This is the turning head of a screw adjuster. Heights are from its shoulder, which stops on the nut below.

- Nut: M32 × 1.5 from −6.2 to −17.5, under a 42.7 mm socket. A 29 × 1.5 mm snap ring must meet the −17.5 face after 4.5 mm of lift; the frame is at −26.
- Thrust bearing: rims 39.67 mm, needle pitch circle 32 mm, washer underside at −3.3. Its ring has a 23.95 mm sleeve down to −15, undercut above −9.
- Cover: 40.95 mm press fit, seated on a 30° cone from 39.9 mm at 7.4; top at 11.4, under a 0.7 mm wire clip.
- Grease nipple: 6 mm shank, 8 mm head, feeding at 6.5. Grease leaves the undercut for the thread.
- A 20 mm rod enters from above.
- Turned by hand, or by a 7 mm pin spanner with 60° of swing.
- 5 kN, 15 N m; overload 12.5 kN.
- Room: 60 mm across, up to 31.
- 240 yearly.

One turned piece of C45, quenched and tempered, joins cup and threaded spigot, so thrust crosses no joint. The needles overhang the thread relief by 1.15 mm, which at 12.5 kN bends the 2.5 mm floor with about 150 MPa. The relief is 29.7 mm outside and 24 mm inside. Less its two 2 mm grease ports it has 229 mm², so 12.5 kN gives 55 MPa of direct compression.

Inside, the bores step down from the 41 mm mouth to 40.9 for the cover, 39.9 for the bearing, 24 for the sleeve and 22 at the nose. All can be cut from the top in one chucking. The clip's groove is 41.9 mm across.

The stop ring's groove starts at −23.5, which gives the 4.5 mm lift. Eight 7.2 mm holes allow 45° steps and sit at 17.3, clear above the clip. The knurl, 51 mm across, starts at 11, above the nipple's spot face.

The part in FreeCAD (millimetres):

```python
"""Collar."""

import math

import FreeCAD as App
import Part
from FreeCAD import Vector

EDGE, FINE_EDGE = 0.5, 0.3  # chamfers
THREAD_D, PITCH = 32, 1.5
RELIEF_W = 2 * PITCH
COLLAR_D, COLLAR_H = 50, 25
KNURL_D, KNURL_H, KNURL_DEPTH = 51, 14, 0.4
KNURL_TEETH, KNURL_ROWS, KNURL_HELIX, KNURL_LAND = 112, 10, 30, 0.05  # diamond knurl, raised by wheels; the land lies between two teeth
MOUTH_D, MOUTH_EDGE = 41, 0.8
BAR_HOLES, BAR_HOLE_D, BAR_SINK_D, BAR_HOLE_Z = 8, 7.2, 8.6, 17.3  # for a pin spanner; a loose bar serves for light setting only
NIPPLE_Z, NIPPLE_SEAT_R, NIPPLE_SEAT_D = 6.5, 24.5, 8.2
LAND_D, SEAT_ANGLE = 40.9, 30  # H7, holds the cover; the cone under it seats the cover and leads the bearing in
CHAMBER_D, CHAMBER_Z = 39.9, -3.3  # centres cage and washer by their rims
NECK_D, NECK_L = 42.4, 5.8
SPIGOT_L, SPIGOT_RELIEF_D, SPIGOT_BORE = 25.5, THREAD_D - 2.3, 22
NOSE_D, NOSE_L = 30, 4.5  # plain end of the spigot, which passes the body's thread
GUIDE_D, GUIDE_Z = 24, -16  # H8, guides the thrust ring
PORTS, PORT_D = 2, 2  # pass the grease from the bearing on to the thread
STOP_BORE = 29
STOP_GROOVE_W, STOP_MARGIN = 1.6, 2
NEEDLE_D = 1.98
WASHER_T = 0.8
FLANGE_T = 1.5
COVER_H = 4
SKIRT_L = 6.3
GROOVE_D, GROOVE_W = 41.9, 0.8  # the wire's middle lies behind the lip, so thrust wedges it in
NIPPLE_D = 6
RING_PLAY = 0.15
KNURL_Z, KNURL_ROOT = COLLAR_H - KNURL_H, KNURL_D - 2 * KNURL_DEPTH
THREAD_Z = -NECK_L - RELIEF_W
PORT_Z = THREAD_Z + RELIEF_W / 2
NOSE_Z, THREAD_EDGE = NOSE_L - SPIGOT_L, (THREAD_D - NOSE_D) / 2
STOP_Z = STOP_MARGIN - SPIGOT_L
NEEDLE_Z = CHAMBER_Z + WASHER_T + NEEDLE_D / 2
TRACK_Z = NEEDLE_Z + NEEDLE_D / 2
COVER_Z = TRACK_Z + FLANGE_T + RING_PLAY + SKIRT_L
GROOVE_Z = COVER_Z + COVER_H
SEAT_SLOPE = math.tan(math.radians(SEAT_ANGLE))
SEAT_L = (LAND_D - CHAMBER_D) / 2 / SEAT_SLOPE
UP = Vector(0, 0, 1)


def rim(piece, d, z):
    """The round edges of diameter d at height z."""
    circles = [e for e in piece.Edges if isinstance(e.Curve, Part.Circle)]
    return [e for e in circles if abs(e.Curve.Radius - d / 2) < 1e-3 and abs(e.Curve.Center.z - z) < 1e-3]


def around(count, start=0):
    """Radial directions, evenly spread from the angle start."""
    angles = [math.radians(start + 360 * i / count) for i in range(count)]
    return [Vector(math.cos(a), math.sin(a), 0) for a in angles]


tooth_w = math.pi * KNURL_ROOT / KNURL_TEETH - KNURL_LAND
tooth_l = tooth_w / math.tan(math.radians(KNURL_HELIX))
row_step = (KNURL_H - 2 * EDGE - tooth_l) / (KNURL_ROWS - 1)
base_x = KNURL_ROOT / 2 - KNURL_LAND
base = [Vector(base_x, tooth_w / 2, 0), Vector(base_x, 0, tooth_l / 2),
        Vector(base_x, -tooth_w / 2, 0), Vector(base_x, 0, -tooth_l / 2)]
tip = Vector(KNURL_D / 2, 0, 0)
outlines = [base[::-1]] + [[base[i - 1], base[i], tip] for i in range(4)]
tooth = Part.Solid(Part.Shell([Part.Face(Part.makePolygon(points + points[:1])) for points in outlines]))

steps = []
for d, low, high in [(NOSE_D, -SPIGOT_L, NOSE_Z), (SPIGOT_RELIEF_D, THREAD_Z, -NECK_L), (NECK_D, -NECK_L, 0),
                     (COLLAR_D, 0, KNURL_Z), (KNURL_ROOT, KNURL_Z, COLLAR_H), (THREAD_D, NOSE_Z + THREAD_EDGE, THREAD_Z)]:
    steps.append(Part.makeCylinder(d / 2, high - low, Vector(0, 0, low)))
# start of the thread
thread_start = Part.makeCone(NOSE_D / 2, THREAD_D / 2, THREAD_EDGE, Vector(0, 0, NOSE_Z))
collar = thread_start.multiFuse(steps).removeSplitter()

for d, floor in [(SPIGOT_BORE, -SPIGOT_L), (GUIDE_D, GUIDE_Z), (CHAMBER_D, CHAMBER_Z),
                 (LAND_D, COVER_Z + SEAT_L), (MOUTH_D, GROOVE_Z)]:
    collar = collar.cut(Part.makeCylinder(d / 2, COLLAR_H - floor, Vector(0, 0, floor)))
# seat of the cover
collar = collar.cut(Part.makeCone(CHAMBER_D / 2, LAND_D / 2, SEAT_L, Vector(0, 0, COVER_Z)))
# groove of the clip
collar = collar.cut(Part.makeCylinder(GROOVE_D / 2, GROOVE_W, Vector(0, 0, GROOVE_Z)))
# groove of the stop ring
stop_groove = Part.makeCylinder(THREAD_D / 2, STOP_GROOVE_W, Vector(0, 0, STOP_Z))
stop_groove = stop_groove.cut(Part.makeCylinder(STOP_BORE / 2, STOP_GROOVE_W, Vector(0, 0, STOP_Z)))
collar = collar.cut(stop_groove).removeSplitter()

collar = collar.makeChamfer(MOUTH_EDGE, rim(collar, MOUTH_D, COLLAR_H))
collar = collar.makeChamfer((KNURL_ROOT - COLLAR_D) / 2, rim(collar, KNURL_ROOT, COLLAR_H))
collar = collar.makeChamfer(EDGE, rim(collar, COLLAR_D, 0) + rim(collar, NOSE_D, -SPIGOT_L) + rim(collar, SPIGOT_BORE, -SPIGOT_L))
collar = collar.makeChamfer(FINE_EDGE, rim(collar, GUIDE_D, CHAMBER_Z) + rim(collar, NECK_D, -NECK_L))

for out in around(PORTS):
    collar = collar.cut(Part.makeCylinder(PORT_D / 2, THREAD_D / 2, Vector(0, 0, PORT_Z), out))

# spot face and reamed hole of the nipple
nipple_seat = Vector(0, -NIPPLE_SEAT_R, NIPPLE_Z)
collar = collar.cut(Part.makeCylinder(NIPPLE_SEAT_D / 2, COLLAR_D, nipple_seat, Vector(0, -1, 0)))
collar = collar.cut(Part.makeCylinder(NIPPLE_D / 2, NIPPLE_SEAT_R, nipple_seat, Vector(0, 1, 0)))

teeth = []
for row in range(KNURL_ROWS):
    row_z = KNURL_Z + EDGE + tooth_l / 2 + row * row_step
    for i in range(KNURL_TEETH):
        angle = 180 * row / KNURL_TEETH + 360 * i / KNURL_TEETH
        teeth.append(tooth.rotated(Vector(0, 0, 0), UP, angle).translated(Vector(0, 0, row_z)))
collar = collar.multiFuse(teeth)

bar_holes = []
for out in around(BAR_HOLES, 180 / BAR_HOLES):
    middle = Vector(0, 0, BAR_HOLE_Z)
    depth = KNURL_D - MOUTH_D
    hole = Part.makeCylinder(BAR_HOLE_D / 2, depth, middle + out * (KNURL_D / 2 - depth), out)
    # 90 degree countersink, BAR_SINK_D wide at KNURL_D and open outwards
    sink = Part.makeCone(0, BAR_SINK_D, BAR_SINK_D, middle + out * (KNURL_D / 2 - BAR_SINK_D / 2), out)
    bar_holes.append(hole.fuse(sink))
collar = collar.cut(bar_holes)

result = collar
Part.show(result)
```
